- Locks a spread drone arm from below the hub's lower plate, which is 2 mm thick. A finger frees it.
- Datum: centre of the locking point on the plate's underside. x points to an M3 bolt hole at x = 37 mm. The plate has a 7 mm hole at x = −0.3.
- The arm's root slides on the plate's upper face. It arrives from +x, must pass by itself, and then rests on the −x side, with a seat 3.5 mm deep.
- Motor reaction pushes it back towards +x with 16 N.
- Obstacles under the plate: a 6 mm hexagonal post at (3.7, −8.0), a 5 mm nut at (−26.1, 1.4), and a deck 22 mm down.
- The hub's rim crosses 26 mm from the datum, at 160° from x. The finger comes from beyond it.
- Wet, used daily.
- 200 a year.

One printed leaf does the work of a bolt, a spring and a handle. It is 3 mm thick and fixed at x = 37, so the arm's push runs along it as in a strut and does not bend it open.

The peg is 6 mm in diameter and stands 3 mm above the plate. A ramp on its +x side lets the arriving root press it down. As the leaf bends, the peg leans, so above a short straight land it tapers to 4.4 mm and does not jam.

The post limits the leaf to 8 mm near the peg. Towards the bolt it widens to 18 mm, which evens out the strain. I estimate 3.9 N to free the arm. That gives about 13 MPa where the leaf is narrow, to be tested. The tab runs out at 160°, 1 mm clear of the nut, to a 12 mm pad beyond the rim. A foot meets the deck after 4.8 mm, before a hard push overbends the leaf. PA12, printed flat, bends along its layers.

CAD program (build123d, mm):

```python
"""Arm latch left."""

import math
from build123d import *

UP = (Align.CENTER, Align.CENTER, Align.MIN)
DOWN = (Align.CENTER, Align.CENTER, Align.MAX)
CUT = Mode.SUBTRACT


def sin(degrees):
    return math.sin(math.radians(degrees))


def cos(degrees):
    return math.cos(math.radians(degrees))


def polar(radius, angle):
    return (radius * cos(angle), radius * sin(angle))


CLEAR = {2.5: 2.7, 3: 3.2, 4: 4.3}  # ISO 273 fine clearance holes
DECK = 161
STANDOFF_L = 20
HULL_WASHER_T = 2
PLATE_T = 2
PLATE_Z = DECK + HULL_WASHER_T + STANDOFF_L
PEG_D = 6
PEG_RISE = 3
PEG_LAND, PEG_TAPER = 0.5, 0.8  # the peg leans toward the block as the leaf bends, so it tapers above a straight land
LATCH_L, LATCH_W, LATCH_ROOT_W, LATCH_T = 37, 8, 18, 3  # 3.9 N on the tab free the arm
LATCH_ROOT = LATCH_L - LATCH_W / 2
TAB_ANGLE, TAB_L, TAB_W, TAB_D = 200, 34, 7, 12  # from the peg to the finger's pad, which ends 14 beyond the hub's rim, along the tab
STOP_AT, STOP_GAP = 7, 4.8  # a foot under the tab meets the deck at 1% of strain in the leaf


def make_arm_latch():
    """A leaf under the lower plate. Its peg stands up through the plate behind the spread arm's block, which rides in over the
    ramp; the tab is pressed down to fold. The leaf is a strut, so that load pushes the peg up"""
    r, top, pad = PEG_D / 2, PLATE_T + PEG_RISE, polar(TAB_L, TAB_ANGLE)
    tip, land = r - PEG_TAPER, PLATE_T + PEG_LAND
    with BuildPart() as latch:
        with BuildSketch():
            SlotCenterPoint((LATCH_L / 2, 0), (0, 0), LATCH_W)
            flare = [(LATCH_W, LATCH_W / 2), (LATCH_ROOT, LATCH_ROOT_W / 2), (LATCH_L, LATCH_W / 2)]  # evens out the strain
            Polygon(*((x, -y) for x, y in flare), *reversed(flare), align=None)
            SlotCenterPoint(polar(TAB_L / 2, TAB_ANGLE), pad, TAB_W)
            with Locations(pad):
                Circle(TAB_D / 2)
        extrude(amount=-LATCH_T)
        Cylinder(r, land, align=UP)
        with Locations((0, 0, land)):
            Cone(r, tip, top - land, align=UP)
        with BuildSketch(Plane.XZ):  # ramp
            Polygon((1 - tip, top), (r, PLATE_T - 0.3), (r, top), align=None)
        extrude(amount=r, both=True, mode=CUT)
        with Locations(polar(STOP_AT, TAB_ANGLE)):
            Cone(1.5, 3, PLATE_Z - DECK - STOP_GAP, align=DOWN)  # foot
        with Locations((LATCH_L, 0, 0)):
            Hole(CLEAR[3] / 2)
    return latch.part


with BuildPart() as latch:
    add(mirror(make_arm_latch(), Plane.XZ, mode=Mode.PRIVATE))

result = latch.part
```
